- A round badge on each side of a toy robot. It also locks a loose plate behind the wall and lets a buzzer be heard.
- Datum: peg-hole centre on the wall's outer face.
- Wall: 2.2 mm thick, with a 6.44 mm hole. Windows above and below span radii 6.3 to 9.15 mm, 5.15 mm wide above and 4.15 mm below.
- Plate behind it: a 6.3 mm wide slot for the peg, and catching edges at radius 8.55 mm, 6.1 mm behind the datum.
- A disc in another colour covers the front: 20.5 mm across, 1.2 mm thick, peg 3.5 × 5 mm, three slots 2.4 × 11 mm set tangentially at radius 6.1 mm, one straight below the centre.
- Brick beams pass 13.7 mm below the centre.
- Fitted by hand from outside, no glue, one way up only. Indoor use, knocks.
- 40,000 a year.

It has to go in by hand, stay in and hide how it is held, so I mould it in ABS with two snap hooks and a central peg.

The hooks are 1.1 mm thick and 8.2 mm long, and give way by 0.45 mm on entry. That strains them by 1.5 × 1.1 × 0.45 / 8.2² = 1.1%, which ABS takes. They catch with 0.2 mm to spare. One is 5 mm wide and the other 4 mm, to suit the windows, so the ear fits only one way up. The peg reaches 5.4 mm in, through the wall and the plate's slot.

The barbs would normally need slides. Instead, pins from the front form them through two openings in the floor, which the disc covers.

The dome is 27.2 mm across, just clear of the beams. A bar stands in each of the disc's slots, with three 1 mm holes for the sound. The bore for the disc's peg has three lands at 3.43 mm, so it grips without needing a tight tolerance all round.

CAD program (CadQuery, mm):

```python
"""Ear."""

from math import radians, tan
import cadquery as cq

WALL = 2.2
DRAFT = 0.6  # degrees, on the deep faces
SHUT_OFF = 3
PLAY = 0.15
SLOPE = tan(radians(DRAFT))
PIN_DEPTH = 6.1
LEAD_IN, ROOT_R = 0.3, 0.5  # bevel at the peg's tip and the bore's mouth; height of a barb's straight edge
EAR_D = 27.2
EAR_TOP_D = 23.4
EAR_H = 4.3
EAR_BULGE = 0.4
EAR_R = 1
CAP_D = 20.5
CAP_T = 1.2
SLOT_AT, SLOT_L, SLOT_W, SLOT_R, BAR_H, SOUND_D, SOUND_PITCH = 6.1, 11, 2.4, 0.6, 0.9, 1, 3.5
EAR_WALL = 1.4
EAR_FLOOR = 1.2
EAR_PEG_D = 6.2
EAR_PEG_L = 5.4
CAP_PEG_D = 3.5
CAP_TIGHT = 0.07
FLUTE_D = 2.4
HOOK_AT = 8.4
HOOK_T = 1.1
HOOK_BARB = 0.45
HOOK_NOSE = 1.8
HOOK_PIN = 1.5
HOOKS = ((90, 5), (-90, 4))  # direction and width at the wall: they differ, so that the ear goes in one way up
SNAP_PLAY = 0.2  # past the barb, more than the ear, the wall and the sleeve plate scatter together
CATCH_AT = HOOK_AT + PLAY
HOOK_ROOT = EAR_H - CAP_T - EAR_FLOOR
HOOK_L = HOOK_ROOT + PIN_DEPTH + SNAP_PLAY
HOOK_FLARE = 2 * HOOK_ROOT * tan(radians(SHUT_OFF))


def level(z):
    """A level workplane at height z."""
    return cq.Workplane("XY", origin=(0, 0, z))


def post(d, h):
    """A drafted boss on z = 0, d across at its tip."""
    return cq.Workplane(obj=cq.Solid.makeCone(d / 2 + h * SLOPE, d / 2, h))


def ear_dome(inset):
    """The ear's skin, or the room under it."""
    foot, top, height = EAR_D / 2 - inset, EAR_TOP_D / 2 - inset * 0.3, HOOK_ROOT if inset else EAR_H
    return (
        cq.Workplane("XZ")
        .moveTo(0, 0)
        .lineTo(0, height)
        .lineTo(top, height)
        .sagittaArc((foot, 0), EAR_BULGE * (height / EAR_H) ** 2)
        .close()
        .revolve(360, (0, 0, 0), (0, 1, 0))
    )


def ear_hook(width):
    """A hook along x, narrowing toward its nose. Its square barb reaches 0.45 behind the sleeve plate, and it is strained 1.1% on its way in."""
    catch, tip, end = HOOK_ROOT - HOOK_L, CATCH_AT + HOOK_BARB, HOOK_L + HOOK_NOSE
    root = (width + HOOK_FLARE) / 2
    nose = root - end * tan(radians(SHUT_OFF))
    hook = (
        cq.Workplane("XZ")
        .polyline([
            (HOOK_AT, HOOK_ROOT), (HOOK_AT + HOOK_L * SLOPE, catch), (tip, catch), (tip, catch - ROOT_R),
            (HOOK_AT, catch - HOOK_NOSE), (HOOK_AT - HOOK_T + end * SLOPE, catch - HOOK_NOSE),
            (HOOK_AT - HOOK_T, HOOK_ROOT),
        ])
        .close()
        .extrude(width, both=True)
    )
    taper = (
        cq.Workplane("YZ")
        .polyline([(-root, HOOK_ROOT), (root, HOOK_ROOT), (nose, HOOK_ROOT - end), (-nose, HOOK_ROOT - end)])
        .close()
        .extrude(EAR_D / 2, both=True)
    )
    return hook.intersect(taper)


def barb_windows():
    """The openings under the cap through which the hooks' barbs are moulded, each as wide as its hook's root."""
    openings = cq.Sketch()
    for angle, width in HOOKS:
        place = cq.Location((0, 0, 0), (0, 0, 1), angle) * cq.Location((HOOK_AT + HOOK_PIN / 2, 0, 0))
        openings = openings.push([place]).rect(HOOK_PIN, width + HOOK_FLARE).reset()
    return openings


ear = ear_dome(0).edges(">Z").fillet(EAR_R).cut(ear_dome(EAR_WALL))

# The peg centres the ear in the wall and locks the sleeve plate, the loose one behind the wall
peg = (
    post(EAR_PEG_D - 2 * (EAR_PEG_L - WALL) * SLOPE, HOOK_ROOT + EAR_PEG_L)
    .rotate((0, 0, 0), (1, 0, 0), 180)
    .translate((0, 0, HOOK_ROOT))
)
ear = ear.union(peg).edges("<Z").chamfer(LEAD_IN)
for angle, width in HOOKS:
    ear = ear.union(ear_hook(width).rotate((0, 0, 0), (0, 0, 1), angle))

# Recess for the cap
ear = ear.cut(level(EAR_H - CAP_T).circle(CAP_D / 2 + PLAY / 2).extrude(CAP_T))

# A bar with three pinholes stands in each of the cap's slots; they let the buzzer's sound out
bar = cq.Sketch().rect(SLOT_W - 2 * PLAY, SLOT_L - 2 * PLAY).vertices().fillet(SLOT_R - PLAY).reset()
bars = cq.Workplane("XY").polarArray(SLOT_AT, -90, 360, 3).placeSketch(bar).extrude(BAR_H)
ear = ear.union(bars.translate((0, 0, EAR_H - CAP_T)))
pinhole = cq.Sketch().push([(0, -SOUND_PITCH), (0, 0), (0, SOUND_PITCH)]).circle(SOUND_D / 2).reset()
pinholes = cq.Workplane("XY").polarArray(SLOT_AT, -90, 360, 3).placeSketch(pinhole).extrude(EAR_H)
ear = ear.cut(pinholes.translate((0, 0, HOOK_ROOT)))
ear = ear.cut(level(HOOK_ROOT).placeSketch(barb_windows()).extrude(EAR_H))

# The fluted bore grips the cap's peg on three lands
bore = (
    cq.Sketch()
    .circle((CAP_PEG_D - CAP_TIGHT) / 2)
    .parray((CAP_PEG_D - FLUTE_D) / 2 + PLAY, 90, 360, 3)
    .circle(FLUTE_D / 2)
    .reset()
    .clean()
)
ear = ear.cut(level(EAR_H - CAP_T).placeSketch(bore).extrude(-EAR_H - EAR_PEG_L))
ear = ear.cut(
    cq.Workplane(obj=cq.Solid.makeCone(CAP_PEG_D / 2 - LEAD_IN, CAP_PEG_D / 2 + LEAD_IN, 2 * LEAD_IN))
    .translate((0, 0, EAR_H - CAP_T - 2 * LEAD_IN))
)

result = ear
```
